The last pinion of a wing servo's gear train drives the output gear and takes the hardest knocks. We need 20,000 a year.

It turns on a fixed ground pin of 1.5 mm (0 to −0.002). Take the gear's lower end as z = 0; there it runs against the end of another gear. A brass thrust face, 2.1 mm across, stands at z 4.60, and 0.03 mm of end play is wanted.

A steel wheel, 1.8 mm thick, must be fixed on it from z 0.05 to 1.85. The wheel's hole will be made to suit yours. The output gear lies from z 2.0 to 4.5, with 24 teeth, module 0.3, 25°, shift +0.36 and 7.98 mm tips, at 5.5 mm centres. The reduction should be about 2.2. A hard landing puts 0.9 N m on the output gear. Free play matters in this mesh more than in any other.

Eleven teeth give 24:11, or 2.18. Their standard centre distance with the output gear is 5.25 mm, so a shift of +0.55 helps to fill the 5.5 mm and thickens the small teeth. The tip is 4.18 mm and the root 2.88, which leaves 0.68 mm of steel round the bore.

The landing load is 0.9 N m / 3.77 mm = 239 N, for an estimated 660 MPa at the root. That calls for 16MnCr5, hobbed and case hardened.

I hob the teeth along the full 4.57 mm. From z 0.05 to 1.85 their tips are ground to 3.5 mm, and the wheel is pressed over them, keyed by the teeth. A plain 2.1 mm nose below takes the thrust, so the wheel never rubs.

The bore is 1.51 mm, for 0.01 of play. It is too small for us to grind after hardening, so each piece is sorted by plug gauges, from 0.006 under to 0.010 over. Only 0.005 mm is taken off the teeth for backlash.

The part in FreeCAD (millimetres):

```python
"""Pinion 4."""

import math
import FreeCAD as App
import Part
from FreeCAD import Vector

FLOOR = 1.0
FINE_LEAD_IN = 0.1
Z_MOTOR = 30.3
MODULE = 0.3
SLOW_ANGLE, ROOT_ROUND = 25, 0.06  # the three slow meshes carry the load, and have the stouter tooth
CLOSE_BACKLASH = 0.005  # taken off the teeth
TEETH, SHIFT, TIP = 11, 0.55, 4.18
FACE = {1: 0.6, 2: 0.7, 3: 0.9, 4: 1.8, 5: 2.5}  # of the four wheels and the output gear
STUB = 3.5  # the pinion's teeth, shortened to this diameter, key its wheel
BORE_CHAMFER = 0.05
END_PLAY, GAP_UNDER = 0.03, {1: 0.15, 2: 0.2, 3: 0.25, 4: 0.2, 5: 0.15}  # at each thrust face, and under each wheel
PIN_PLAY = 0.01
PIN_B_D = 1.5
GEAR_BORE = PIN_B_D + PIN_PLAY
Z_DECK = Z_MOTOR + FLOOR
Z_WHEEL = {n: Z_DECK + sum(GAP_UNDER[k] + FACE[k] for k in range(1, n)) + GAP_UNDER[n] for n in FACE}
COLLAR_HIGH, SHAFT_FLOAT = 0.1, 0.05  # the output shaft's end play lies between its collar and the upper bearing
Z_COLLAR = Z_WHEEL[5] + FACE[5] + COLLAR_HIGH
Z_UPPER_BEARING = Z_COLLAR + SHAFT_FLOAT
HUB_OUT, NOSE_WALL = 0.05, 0.3  # a plain nose under each wheel takes the thrust, and each bush stands out as far from its boss
NOSE_D = GEAR_BORE - PIN_PLAY + 2 * NOSE_WALL
Z_HUB = Z_WHEEL[4] - HUB_OUT
Z_OVER_PINION = Z_UPPER_BEARING - HUB_OUT
PINION_LONG = Z_OVER_PINION - Z_HUB - END_PLAY
STUB_LONG = FACE[4] + HUB_OUT


def tooth_angle(radius):
    """Half the angle that a tooth spans at that radius, in degrees."""
    involute = lambda a: math.tan(a) - a
    pressure, pitch_r = math.radians(SLOW_ANGLE), MODULE * TEETH / 2
    thick = MODULE * (math.pi / 2 + 2 * SHIFT * math.tan(pressure)) - CLOSE_BACKLASH
    return math.degrees(thick / (2 * pitch_r) + involute(pressure) - involute(math.acos(min(1, pitch_r * math.cos(pressure) / radius))))


def root_diameter():
    return MODULE * (TEETH - 2.5 + 2 * SHIFT)


def polar(radius, angle):
    return Vector(radius * math.cos(math.radians(angle)), radius * math.sin(math.radians(angle)), 0)


def teeth():
    """Involute outline with a tooth on +x and full round roots."""
    root, top = root_diameter() / 2, TIP / 2
    low, pitch = root + ROOT_ROUND, 360 / TEETH
    radii = [low + (top - low) * f for f in (0, 0.1, 0.35, 0.65, 1)]
    flank = [(r, tooth_angle(r)) for r in radii]
    foot, land = flank[0][1], flank[-1][1]
    edges = []
    for at in (k * pitch for k in range(TEETH)):
        sides = []
        for side in (-1, 1):
            curve = Part.BSplineCurve()
            curve.interpolate([polar(r, at + side * a) for r, a in flank])
            sides.append(curve.toShape())
        tip_arc = Part.Arc(polar(top, at - land), polar(top, at), polar(top, at + land)).toShape()
        root_arc = Part.Arc(polar(low, at + foot), polar(root, at + pitch / 2), polar(low, at + pitch - foot)).toShape()
        edges += [sides[0], tip_arc, sides[1], root_arc]
    return Part.Face(Part.Wire(edges))


pinion = teeth().extrude(Vector(0, 0, PINION_LONG))

# Room around the nose, its cone and the stub
nose = Part.makeCylinder(NOSE_D / 2, HUB_OUT)
cone = Part.makeCone(NOSE_D / 2, STUB / 2, FINE_LEAD_IN, Vector(0, 0, HUB_OUT))
z_stub = HUB_OUT + FINE_LEAD_IN
stub = Part.makeCylinder(STUB / 2, STUB_LONG - z_stub, Vector(0, 0, z_stub))
room = Part.makeCylinder(STUB, STUB_LONG).cut(nose).cut(cone).cut(stub)
room.rotate(Vector(0, 0, 0), Vector(0, 0, 1), 180)  # its seam lies in a tooth gap
pinion = pinion.cut(room)

# Bore, with a lead-in chamfer at its mouth
pinion = pinion.cut(Part.makeCylinder(GEAR_BORE / 2, PINION_LONG))
pinion = pinion.cut(Part.makeCone(GEAR_BORE / 2 + BORE_CHAMFER, GEAR_BORE / 2, BORE_CHAMFER))

result = pinion.removeSplitter()
Part.show(result)
```
